- Splits the opening oil of a grab between two cylinders and a pilot line.
- Datum: its seat on the column's sloping outer wall; y up the slope.
- Wall: 9.5 mm steel, with an upright slot 36 mm wide whose end radii are centred at y = −22 and y = 12.
- Wall holes: M8 screws at (26, 35) and (−26, −35), two 6 mm locating pins at (−26, 35) and (26, −35). The pins stand out 6.5 mm.
- Supply: G3/4 hose from above, 120 l/min.
- Cylinder hoses: G1/2 each, one leaving sideways outside the wall, one through the slot.
- Pilot hose: G1/4, through the slot.
- Pressure: 35 MPa.
- Exposed to rain and falling sand.
- 40 a year.

All passages are straight drillings from the four ports, so nothing has to be plugged. That suits bright S355 bar, 70 mm square, sawn to 90 mm. Bar of 70 × 62 mm is not stocked, so the back is milled to leave 62 mm, and the inlet end is faced. The block is then zinc plated against the rain.

A 16 mm gallery runs down from the inlet, 42 mm above the wall, and carries 120 l/min at 10 m/s. A 12 mm way meets it from the side port and another from the back, at 9 m/s each; a 6 mm way serves the pilot. The two rear ports sit at the centres of the slot's ends, so their fittings pass through the wall and those hoses run inside the column.

Two long screws through the block hold it, on opposite corners and clear of the ports. Blind 6.4 mm holes, 8 mm deep, on the other corners drop over the wall's pins and keep the block in place while the hoses are tightened.

The model, in CadQuery:

```python
"""Tee block."""

from math import cos, radians, sin, tan
import cadquery as cq

# ISO 228 pipe threads: diameter, pitch, drill
G14, G12, G34 = (13.16, 1.337, 11.8), (20.96, 1.814, 19), (26.44, 1.814, 24.5)
PORT_THREAD, PORT_DRILL = 16, 22  # depths of an ISO 1179 port
LEAD_IN = 1  # chamfer round the outer face
DRILL_POINT = 0.5 / tan(radians(118 / 2))


def polar(radius, angle, about=(0, 0)):
    return about[0] + radius * cos(radians(angle)), about[1] + radius * sin(radians(angle))


OILWAY_D = 12
BLOCK = (70, 90, 62)
BLOCK_PORT_Z = 42
BLOCK_BACK = -22
BLOCK_PILOT = 12
BLOCK_SCREWS = [(26, 35), (-26, -35)]
BLOCK_GALLERY = 16
BLOCK_PINS = [(-x, y) for x, y in BLOCK_SCREWS]
BLOCK_PIN_HOLE = (6.4, 8)


def radial(radius, angle, z):
    """A place on one of the block's sides: Z points outward, X away from the wall."""
    return cq.Plane(origin=(*polar(radius, angle), z), xDir=(0, 0, 1), normal=(*polar(1, angle), 0))


def behind(x, y):
    """A place on the block's back: Z points outward."""
    return cq.Plane(origin=(x, y, 0), xDir=(1, 0, 0), normal=(0, 0, -1))


def sunk(body, seat, d, depth):
    """A hole with a flat floor."""
    return body.cut(cq.Workplane(seat).circle(d / 2).extrude(-depth))


def drilled(body, seat, d, depth):
    """A hole that ends in the point of a twist drill."""
    drill = (
        cq.Workplane("XZ")
        .polyline([(0, 0), (d / 2, 0), (d / 2, -depth), (0, -depth - DRILL_POINT * d)])
        .close()
        .revolve(360, (0, 0, 0), (0, 1, 0))
    )
    return body.cut(drill.val().moved(cq.Location(seat)))


def tapped(body, seat, thread, depth, drill_depth=None):
    d, pitch, drill = thread
    body = sunk(body, seat, d, depth)
    return drilled(body, seat, drill, drill_depth or depth + 3 * pitch)


BLOCK_PORTS = [  # thread, place and oilway: the inlet above, one outlet at the side, the other outlet and the pilot port behind
    (G34, radial(BLOCK[1] / 2, 90, BLOCK_PORT_Z), (BLOCK_GALLERY, BLOCK[1] / 2 - BLOCK_BACK + 8)),
    (G12, radial(BLOCK[0] / 2, 0, BLOCK_PORT_Z), (OILWAY_D, BLOCK[0] / 2)),
    (G12, behind(0, BLOCK_BACK), (OILWAY_D, BLOCK_PORT_Z)),
    (G14, behind(0, BLOCK_PILOT), (6, BLOCK_PORT_Z)),
]

wide, long, high = BLOCK
part = (
    cq.Workplane("XY")
    .box(wide, long, high, centered=(True, True, False))
    .faces(">Z").edges().chamfer(LEAD_IN)
)
for thread, seat, oilway in BLOCK_PORTS:
    part = tapped(part, seat, thread, PORT_THREAD, PORT_DRILL)
    part = drilled(part, seat, *oilway)
part = part.cut(cq.Workplane("XY").pushPoints(BLOCK_SCREWS).circle(9 / 2).extrude(high))
for x, y in BLOCK_PINS:
    part = drilled(part, behind(x, y), *BLOCK_PIN_HOLE)

result = part
```
